It holds four AA cells (13.7 to 14.5 mm across, up to 50.5 long) behind a small robot's motors, lets pupils change them by hand, and is the robot's rear support. Measure from the axle, in a chassis that leans back 6 degrees on 38 mm tyres; right is as seen from the robot's front. The motor carrier touches the box 12.3 mm behind the axle, with 2.6 mm screws 7.3 and 29.3 up on the centre line and a 2.4 mm peg 4.8 to the right of each. Two M2.5 countersunk ties pass 15.8 up, 28 either side, against washers 11.8 behind the axle. The floor contact belongs 34.6 mm behind the axle.

Riveted contacts have eyes 15.6 mm apart, and each cell is sprung with 6 N. A switch blade swings 90 degrees on the upper rivet of the right-hand cell; its contact is riveted 8.7 mm inward and 4.0 further back. Two 1.3 mm leads leave toward the motors and may be tugged. 5,000 a year.

Polypropylene suits clips that bend at every change of cells, so the box is one PP moulding, 64 x 60.5 mm and 15.7 deep. Its weakness is creep under the springs, 4 × 6 = 24 N on each end wall.

Two clips reach over each cell and leave 13.2 mm to the wall or rib opposite. The smallest cell is held by 0.5 mm, and every cell rolls out on a slant. The middle rib leaves gaps for the carrier's screw heads, then runs into the foot wall and braces it.

That wall continues backward as two tongues, 8 mm wide with noses of 3 mm radius, which slide on the floor. The top wall has pads 3.7 mm deep that carry the contacts and switch, with a stop for the open blade. Raised bosses of 0.5 mm meet the ties' washers.

The leads are pushed into a 1.0 mm slit, which grips them. Slides at both ends form the rivet seats, and windows in the floor let the mould form the clips' barbs.

A reversed cell still touches both its contacts: the other three then charge it, and it can leak or burst. So the floor of each bay has a plus and a minus, 4 mm across and 0.3 deep, centred 13 mm from the box's ends, where the free springs don't hide them. The plus is at the top in the switch blade's bay, the left-hand one as you look into the open box, and the marks are turned about from each bay to the next. They show the right way round, but don't keep a reversed cell out.

The part in CadQuery (millimetres):

```python
"""Battery box.

x runs right from the centre line, y down from the box's top end, z back from its floor's outer face; the axle lies at y = 44.8, z = -12.3.
AXLE_Y, AXLE_Z, BOX_Y, BOX_Z, SKID_Z, POST_Z and MOUNT_SCREW_ZS are measured back from the face, or up from the lower edge, of the robot's upright front board.
"""

import math
import cadquery as cq

LEAN = 6  # the chassis leans back about the axle, until the battery box's skids meet the floor
AXLE_Y, AXLE_Z = 14.8, 19.7
DRAFT, FINE_DRAFT, SHUT_OFF = 1, 0.5, 3  # the last where the halves of a mould meet on a slant
PILOT_PLAY = 0.1
BOARD_T = 1.6
KEY_X = 28
BATTERY_LEAD_D = 1.3
LEAD_PINCH = 0.3  # slits this much narrower than a lead take the pull off its solder joint
MOUNT_SCREW_ZS = (27, 49)
MOUNT_SCREW_D = 2.6
MOUNT_PEG_X, MOUNT_PEG_D = 4.8, 2.4  # a peg beside each screw locates the mount in the box's floor
TYRE_D = 38
BOX_Y, BOX_W, BOX_LONG, BOX_DEEP, BOX_FLOOR, BOX_WALL, BOX_END = 27.1, 64, 60.5, 15.7, 1.4, 1.2, 2
BOX_SIDE, BOX_CORNER, BOX_BROW, BOX_ROUND = 10.3, 7.7, 0.2, 0.6
SKID_W, SKID_BACK, SKID_R, SKID_NOSE = 8, 22, 3, 2.3  # two tongues of the foot wall slide on the floor
GRIP_LONG, GRIP_SIDE = 18, 7.2  # finger cut in each side wall
CELL_PITCH = 15.6
CELL_Z = 8.6
CELL_BAY = 14.75  # clears the largest cell, 14.5
CELL_XS = [(k - 1.5) * CELL_PITCH for k in range(4)]
CLIP_PITCH, CLIP_LONG, CLIP_T, CLIP_ROOT, CLIP_WAIST, CLIP_KNEE = 11.5, 10, 0.8, 1.8, 7.2, 11  # two clips snap over each cell
CLIP_FOOT, CLIP_BARB, CLIP_BARB_Z, CLIP_WINDOW = 0.25, 2.5, 13.7, 3.1  # barb and wall leave 13.2, and the smallest cell is 13.7
RIB_CLEAR, RIB_ROOT = 3.7, 2  # the rib between the middle cells stops short of the mount's screws, and braces the foot wall against the cells' springs
PAD_Y, PAD_D, RECESS_D, FOOT_RECESS_D = 3.7, 10.4, 8.2, 6
RIVET_STAR_D = 4.2
RIVET_WEB = 1.2
STRIP_T = 0.3
WAVE_FITTED = 0.5
RIVET_GRIP = RIVET_WEB + STRIP_T + WAVE_FITTED
EYE_HOLE = 2.1
BLADE_W = 4.5
BLADE_SET = 10
LEAF_T = 0.25
LEAF_X = 14.7
LEAF_Z = 12.6
LEAF_EYE = 4.8
FENCE_T = 0.85
FENCE_Y = 4.7
BLADE_NOTCH_Y = 4.9  # the side wall's notch for the blade ends here
STOP_X, STOP_Z, STOP_LONG = 17.5, 12.4, 2.9  # the open blade's stop
LEAF_Y = PAD_Y  # contact and blade lie on one face, so the knife lifts the tongue by its own thickness
RELIEF_W, RELIEF_Z = 3, 9.5  # free room behind the contact's solder tag
LEAD_SLOT_W, LEAD_HOLE_D, LEAD_SLOT_Y = 9, 3, 5
MARK_Y, MARK_LONG, MARK_W, MARK_DEEP = 13, 4, 1, 0.3  # the cells' plus and minus, this far from the box's ends, clear of the free springs
SKID_Y = BOX_Y + SKID_BACK - AXLE_Y
SKID_Z = AXLE_Z - (TYRE_D / 2 - SKID_R) / math.cos(math.radians(LEAN)) + SKID_Y * math.tan(math.radians(LEAN))
BOX_FOOT = BOX_LONG - SKID_BACK * math.tan(math.radians(FINE_DRAFT))
BOX_Z = SKID_Z - SKID_R + BOX_FOOT
POST_Z = 35.5
TIE_THREAD = 2.5
WASHER_T = 0.5
BUSH_T = 1.5
TIE_LONG = 22.5
TIE_BOSS_D = 7
TIE_BOSS = BOX_Y - TIE_LONG - BOARD_T - BUSH_T - 2 * WASHER_T


def tan(degrees):
    return math.tan(math.radians(degrees))


def bore(diameter, length):
    """A hole for one of the carrier's pegs, with a lead-in at its lower end."""
    lead_in = cq.Solid.makeCone(diameter / 2 + 0.3, diameter / 2, 0.3)
    return cq.Workplane("XY").circle(diameter / 2).extrude(length).union(lead_in)


TIE_Y = BOX_Z - POST_Z
END_SLOPE = tan(FINE_DRAFT)


def clip_places():
    """The clips stand between the outer and inner cells; the end ones face the side wall, the middle ones the rib."""
    return [
        cq.Location((side * CELL_PITCH, BOX_LONG / 2 + step * CLIP_PITCH, 0), (0, 0, 1), 90 - 90 * side * facing)
        for side in (-1, 1)
        for step, facing in ((-1.5, 1), (-0.5, -1), (0.5, -1), (1.5, 1))
    ]


def clip_prism(start, end, height):
    """A tapered block as long as a clip: the clip's ends, and the window under its barb."""
    return (
        cq.Workplane("XY", origin=((start + end) / 2, 0, 0))
        .rect(end - start, CLIP_LONG)
        .extrude(height, taper=SHUT_OFF)
    )


def clip_window(height):
    front = (
        cq.Workplane("XZ")
        .polyline([(CLIP_FOOT, 0), (3 * CLIP_WINDOW, 0), (3 * CLIP_WINDOW, height), (CLIP_FOOT + height * tan(DRAFT), height)])
        .close()
        .extrude(CLIP_LONG, both=True)
    )
    return clip_prism(-CLIP_WINDOW, CLIP_FOOT + CLIP_WINDOW, height).intersect(front)


def switch_windows():
    """The room under the open blade's stop and behind the contact's solder tag, which the mould reaches through the floor."""
    under_stop = (
        cq.Workplane("XY", origin=(STOP_X - 0.7, PAD_Y - 0.8, 0))
        .rect(4.4, 2.6, centered=False)
        .extrude(STOP_Z, taper=SHUT_OFF)
    )
    behind_tag = (
        cq.Workplane("XY", origin=(LEAF_X - LEAF_EYE / 2, BOX_END + 0.1, 0))
        .rect(RELIEF_W, RELIEF_W, centered=False)
        .extrude(RELIEF_Z, taper=SHUT_OFF)
    )
    return under_stop.union(behind_tag)


def box_block(width, length):
    """A drafted block from the box's top end, rounded along its floor."""
    return (
        cq.Workplane("XY", origin=(0, length / 2, 0))
        .placeSketch(cq.Sketch().rect(width, length).vertices().fillet(0.8))
        .extrude(BOX_DEEP, taper=FINE_DRAFT)
        .faces("<Z")
        .edges()
        .fillet(BOX_ROUND)
    )


def top_end(y, z, draft):
    """The room between the box's top end and a drafted face through y, z."""
    return (
        cq.Workplane("YZ")
        .polyline([(0, 0), (y + z * tan(draft), 0), (y - (BOX_DEEP - z) * tan(draft), BOX_DEEP), (0, BOX_DEEP)])
        .close()
        .extrude(BOX_W, both=True)
    )


def middle_rib(start, end):
    """One length of the rib between the middle cells."""
    half = [(RIB_ROOT / 2, BOX_FLOOR), ((CELL_PITCH - CELL_BAY) / 2 + 0.03, CLIP_WAIST), ((CELL_PITCH - CELL_BAY) / 2 - 0.02, BOX_SIDE)]
    length = (
        cq.Workplane("XY", origin=(0, (start + end) / 2, 0))
        .rect(2 * RIB_ROOT, end - start)
        .extrude(BOX_SIDE, taper=DRAFT)
    )
    return (
        cq.Workplane("XZ")
        .polyline(half + [(-x, z) for x, z in reversed(half)])
        .close()
        .extrude(-BOX_LONG)
        .intersect(length)
    )


def skid():
    """The foot wall runs on, and its underside curves up."""
    thick = BOX_END - (2 * BOX_DEEP - CELL_Z) * END_SLOPE
    curve = cq.Workplane("YZ", origin=(0, BOX_FOOT - SKID_R, SKID_BACK))
    outside = (
        curve.rect(2 * SKID_R, SKID_R, centered=False)
        .extrude(SKID_W, both=True)
        .cut(cq.Workplane(curve.plane).circle(SKID_R).extrude(2 * SKID_W, both=True))
    )
    return (
        cq.Workplane("XY", origin=(0, BOX_LONG - BOX_DEEP * END_SLOPE - thick / 2, BOX_DEEP))
        .rect(SKID_W, thick)
        .extrude(SKID_BACK + SKID_NOSE - BOX_DEEP, taper=FINE_DRAFT)
        .cut(outside)
    )


def contact_pads():
    """They carry the contacts at the top end."""
    pad = (
        cq.Workplane("XZ", origin=(0, 1, CELL_Z))
        .moveTo(-PAD_D / 2 - 0.15, 1 - CELL_Z)
        .lineTo(PAD_D / 2 + 0.15, 1 - CELL_Z)
        .lineTo(PAD_D / 2, 0)
        .threePointArc((0, PAD_D / 2), (-PAD_D / 2, 0))
        .close()
        .extrude(-PAD_Y)
    )
    high = BOX_DEEP - 1.2
    pads = (
        cq.Workplane("XZ", origin=(LEAF_X + 1.5, 1, 1))
        .polyline([(-5, 0), (5, 0), (5 - high * tan(DRAFT), high), (high * tan(DRAFT) - 5, high)])
        .close()
        .extrude(-PAD_Y)
    )
    for x in CELL_XS:
        pads = pads.union(pad.translate((x, 0, 0)))
    return pads.intersect(top_end(PAD_Y, CELL_Z, FINE_DRAFT))


def blade_stop():
    """The open blade leans on it, clear of the contact."""
    open_edge = lambda z: (CELL_XS[3] - BLADE_W / 2 / math.cos(math.radians(BLADE_SET)) - (z - CELL_Z) * tan(BLADE_SET), z)
    return (
        cq.Workplane("XZ", origin=(0, 1, 0))
        .polyline([(STOP_X, STOP_Z), open_edge(STOP_Z), open_edge(STOP_Z + STOP_LONG), (STOP_X + 0.1, STOP_Z + STOP_LONG)])
        .close()
        .extrude(-FENCE_Y)
        .intersect(top_end(FENCE_Y, STOP_Z, DRAFT))
    )


def cell_clip():
    stem = lambda z, back=0: (CLIP_FOOT - back + z * tan(DRAFT), z)
    top = CLIP_BARB_Z + 1.2
    barb = [(CLIP_BARB / 2, CLIP_KNEE + 1.2), (CLIP_BARB, CLIP_BARB_Z), (CLIP_BARB, CLIP_BARB_Z + 0.3), (CLIP_BARB - 0.9, top), (CLIP_BARB - 1.4, top)]
    return (
        cq.Workplane("XZ")
        .polyline([stem(BOX_FLOOR), stem(CLIP_KNEE), *barb, stem(CLIP_KNEE + CLIP_T, CLIP_T), stem(CLIP_WAIST, CLIP_T), stem(BOX_FLOOR, CLIP_ROOT)])
        .close()
        .extrude(CLIP_LONG, both=True)
        .intersect(clip_prism(-CLIP_WINDOW, 2 * CLIP_WINDOW, BOX_DEEP))
    )


def battery_tray():
    """The box before its end walls are pierced."""
    inside = BOX_LONG - 2 * BOX_END
    lower_screw, upper_screw = (BOX_Z - z for z in MOUNT_SCREW_ZS)
    fence = LEAF_X - LEAF_EYE / 2
    notch = CELL_Z + (BOX_W / 2 - BOX_WALL - CELL_XS[3]) * tan(BLADE_SET) - BLADE_W / 2 / math.cos(math.radians(BLADE_SET)) - 0.02
    floor = cq.Workplane("XY", origin=(0, 0, BOX_FLOOR))

    ends = (
        cq.Workplane("XY")
        .box(BOX_W + 2 * BOX_BROW + 0.2, 4 * BOX_LONG, BOX_DEEP, centered=(True, True, False))
        .edges("|Y and >Z")
        .fillet(BOX_CORNER + 0.3)
    )
    tray = (
        box_block(BOX_W, BOX_LONG)
        .union(box_block(BOX_W + 2 * BOX_BROW, BOX_END))  # the top wall stands a little proud of the sides
        .intersect(ends)
    )
    cavity = (
        cq.Workplane("XY", origin=(0, BOX_LONG / 2, BOX_DEEP))
        .rect(BOX_W - 2 * BOX_WALL + 2 * (BOX_DEEP - BOX_FLOOR) * END_SLOPE, inside + 2 * (BOX_DEEP - CELL_Z) * END_SLOPE)
        .extrude(BOX_FLOOR - BOX_DEEP, taper=FINE_DRAFT)
    )
    tray = tray.cut(cavity)

    # side walls: cut down, and further for the fingers
    a, b, c = inside / 2, GRIP_LONG / 2, (BOX_DEEP - BOX_SIDE) * tan(2 * DRAFT)
    sides = (
        cq.Workplane("YZ", origin=(0, BOX_LONG / 2, 0))
        .polyline([(-a - 0.1, BOX_DEEP + 1), (c - a, BOX_SIDE), (-b, BOX_SIDE), (0.4 - b, GRIP_SIDE), (b - 0.4, GRIP_SIDE), (b, BOX_SIDE), (a - c, BOX_SIDE), (a + 0.1, BOX_DEEP + 1)])
        .close()
        .extrude(BOX_W, both=True)
    )
    tray = tray.cut(sides)

    # the blade lies in this notch
    blade_notch = (
        cq.Workplane("XY")
        .box(4, BLADE_NOTCH_Y - BOX_END - 0.2, BOX_DEEP, centered=False)
        .translate((BOX_W / 2 - 2, BOX_END + 0.2, notch))
    )
    tray = tray.cut(blade_notch).union(contact_pads()).cut(switch_windows()).union(blade_stop())

    # the fence clocks the switch's contact and parts it from the next cell's contact
    fence_wall = (
        cq.Workplane("XY", origin=(fence - FENCE_T, 1, BOX_FLOOR))
        .rect(FENCE_T, FENCE_Y - 1, centered=False)
        .extrude(BOX_DEEP - 1 - BOX_FLOOR, taper=FINE_DRAFT)
    )
    tray = (
        tray.union(fence_wall)
        .union(middle_rib(upper_screw + RIB_CLEAR, lower_screw - RIB_CLEAR))
        .union(middle_rib(lower_screw + RIB_CLEAR, BOX_LONG - BOX_END / 2))
    )
    for x in (-CELL_PITCH, CELL_PITCH):
        tray = tray.union(skid().translate((x, 0, 0)))

    window, clip = clip_window(BOX_FLOOR).val(), cell_clip().val()
    for place in clip_places():
        tray = tray.cut(window.moved(place)).union(clip.moved(place))

    # each lead is threaded through a hole and pushed along into the slit
    tray = (
        tray.copyWorkplane(floor)
        .pushPoints([(0, LEAD_SLOT_Y)])
        .rect(LEAD_SLOT_W, BATTERY_LEAD_D - LEAD_PINCH)
        .cutBlind(-BOX_FLOOR)
        .pushPoints([(-LEAD_SLOT_W / 2, LEAD_SLOT_Y), (LEAD_SLOT_W / 2, LEAD_SLOT_Y)])
        .hole(LEAD_HOLE_D)
    )

    # a bar at both ends of each bay, crossed to a plus at the top in the switch blade's bay and every other one
    tray = (
        tray.copyWorkplane(floor)
        .pushPoints([(x, y) for x in CELL_XS for y in (MARK_Y, BOX_LONG - MARK_Y)])
        .rect(MARK_LONG, MARK_W)
        .cutBlind(-MARK_DEEP)
        .pushPoints([(x, MARK_Y if k % 2 else BOX_LONG - MARK_Y) for k, x in enumerate(CELL_XS)])
        .rect(MARK_W, MARK_LONG)
        .cutBlind(-MARK_DEEP)
    )

    tray = tray.copyWorkplane(floor).pushPoints([(0, lower_screw), (0, upper_screw)]).hole(MOUNT_SCREW_D + 0.3)
    for y in (lower_screw, upper_screw):
        tray = tray.cut(bore(MOUNT_PEG_D + PILOT_PLAY, BOX_FLOOR).translate((MOUNT_PEG_X, y, 0)))

    ties = [(-KEY_X, TIE_Y), (KEY_X, TIE_Y)]
    tray = tray.union(cq.Workplane("XY").pushPoints(ties).circle(TIE_BOSS_D / 2).extrude(-TIE_BOSS))
    return tray.copyWorkplane(floor).pushPoints(ties).cskHole(TIE_THREAD + 0.2, 5.6, 90)


def rivet_seats(top):
    """The recesses and holes for the rivets of one end wall."""
    if top:
        seats = [(x, CELL_Z, RECESS_D, PAD_Y - RIVET_WEB) for x in CELL_XS] + [(LEAF_X, LEAF_Z, RIVET_STAR_D + 0.4, LEAF_Y + LEAF_T - RIVET_GRIP)]
    else:
        seats = [(x, CELL_Z, FOOT_RECESS_D, BOX_END - RIVET_WEB) for x in CELL_XS]
    inward = -1 if top else 1
    cutter = cq.Workplane("XZ", origin=(0, 0 if top else BOX_LONG, 0))
    for x, z, diameter, depth in seats:
        cutter = (
            cutter.pushPoints([(x, z)])
            .circle(diameter / 2)
            .extrude(inward * depth)
            .pushPoints([(x, z)])
            .circle(EYE_HOLE / 2)
            .extrude(inward * (depth + 2))
        )
    return cutter


result = battery_tray().cut(rivet_seats(top=True)).cut(rivet_seats(top=False))
```
